This part closes the rear of a tracked robot's welded hull. Sizes are in mm: x from the hull's middle, y from its centreline, z from the ground.

- The side walls' inner faces are at y ±213. Their ends follow (x, z) 505, 133; 567, 188; 567, 332; 510, 375.
- The floor is 2 thick, with its top at z 135, and ends at x 503.7.
- Ledges on the walls, top at z 375, reach in to y ±183 and end at x 504. The deck's foam seal crosses from one to the other between x 496 and 507, and needs a flat seat.
- Two M16 sockets sit at y ±60 and an M12 vent at y 0, all at z 228.
- A handle is welded on at y ±116 to ±165, z 260 to 300, with 4 mm backing pads inside. Tow pull: 1.0 kN.
- Outdoors, IP54. 100 a year.

The plate has to follow the walls' faceted ends, seal all round and carry the deck's foam between the ledges. One piece of 2 mm S235, laser-cut and bent three times, does this without a seam across the end. Two millimetres is enough because the backing pads bring the metal at the handle's feet to 6 mm.

It is 426 mm wide, to stand between the walls. Its side, lip and foot edges are broken 0.4 mm, and at sides and foot the weld fills that groove.

At the top a lip runs in to x 486, which leaves 10 mm beyond the foam's inner edge. Outside y ±182.8 the lip is cut back to x 504.2, so it clears the ledges by 0.2 mm for welding. The socket holes are 16.3 mm and the vent's is 12.3, a little over their threads.

The part in build123d (millimetres):

```python
"""Rear plate."""

import math
from build123d import *

HULL_X, HULL_Y = 567, 215  # half length, half width
BELLY_Z, HULL_TOP = 133, 375
NOSE_LOW, NOSE_HIGH = 188, 332  # the upright facet of each end
BELLY_X, TOP_X = 505, 510  # where the slanted facets begin
HULL_T, HULL_R = 2, 2  # sheet and inner bend radius
SEAM = 0.2  # gap between flanges that are welded
EDGE_BREAK = 0.4  # on the edges of sides, lip and foot, which are dressed by hand
LEDGE_Y, LEDGE_X, LEDGE_END = 183, 486, 504  # ledge under the deck gasket
SOCKET_Y, SOCKET_Z, SOCKET_D, VENT_D = 60, 228, 16, 12  # charge and data sockets and vent in the rear wall


def outline(*points):
    """A closed outline; a point (x, y, via x, via y) is reached by an arc through the second pair."""
    with BuildSketch(mode=Mode.PRIVATE) as sketch:
        with BuildLine():
            for a, b in zip(points, points[1:] + points[:1]):
                ThreePointArc(a[:2], b[2:], b[:2]) if len(b) == 4 else Line(a[:2], b[:2])
        make_face()
    face = sketch.face()
    return face if face.normal_at().Z > 0 else -face


def strip(points, t, r):
    """The section of a bent sheet: its one face runs through the points, and the metal lies to their left."""
    face = [Vector(p) for p in points]
    ways = [(b - a).normalized() for a, b in zip(face, face[1:])]
    lefts = [Vector(-w.Y, w.X) for w in ways]
    back = [p + (m + n) * (t / (1 + m.dot(n))) for p, m, n in zip(face, lefts[:1] + lefts, lefts + lefts[-1:])]
    with BuildSketch(mode=Mode.PRIVATE) as sketch:
        add(outline(*[(p.X, p.Y) for p in face + back[::-1]]))
        for k in range(1, len(face) - 1):
            outer, inner = (face[k], back[k]) if ways[k - 1].cross(ways[k]).Z > 0 else (back[k], face[k])
            fillet(sketch.vertices().sort_by_distance(inner)[0], r)
            fillet(sketch.vertices().sort_by_distance(outer)[0], r + t)
    return sketch.face()


END_FACETS = [(BELLY_X, BELLY_Z), (HULL_X, NOSE_LOW), (HULL_X, NOSE_HIGH), (TOP_X, HULL_TOP), (LEDGE_X, HULL_TOP)]


def front_blank():
    """The plate as cut and bent, still without its socket and vent holes."""
    with BuildPart() as plate:
        with BuildSketch(Plane.XZ):
            add(strip(END_FACETS, HULL_T, HULL_R))
        extrude(amount=HULL_Y - HULL_T, both=True)
        with Locations(*[(LEDGE_END + SEAM, s * (LEDGE_Y - SEAM + HULL_Y / 2), HULL_TOP) for s in (-1, 1)]):
            Box(50, HULL_Y, 20, align=(Align.MAX, Align.CENTER, Align.CENTER), mode=Mode.SUBTRACT)  # room for the tub's ledges
    return plate.part


def rear_blank():
    with BuildPart() as plate:
        add(front_blank())
        with BuildSketch(Plane.YZ.offset(HULL_X)):
            with Locations((-SOCKET_Y, SOCKET_Z), (SOCKET_Y, SOCKET_Z)):
                Circle(SOCKET_D / 2 + 0.15)
            with Locations((0, SOCKET_Z)):
                Circle(VENT_D / 2 + 0.15)
        extrude(amount=-HULL_T, mode=Mode.SUBTRACT)
    return plate.part


blank = rear_blank()

with BuildPart() as plate:
    add(blank)
    cut = plate.faces().filter_by(Plane.XZ) + plate.faces().sort_by(Axis.X)[:1] + plate.faces().sort_by(Axis.Z)[:1]
    chamfer([edge for edge in cut.edges() if not math.isclose(edge.length, HULL_T)], EDGE_BREAK)

result = plate.part
```
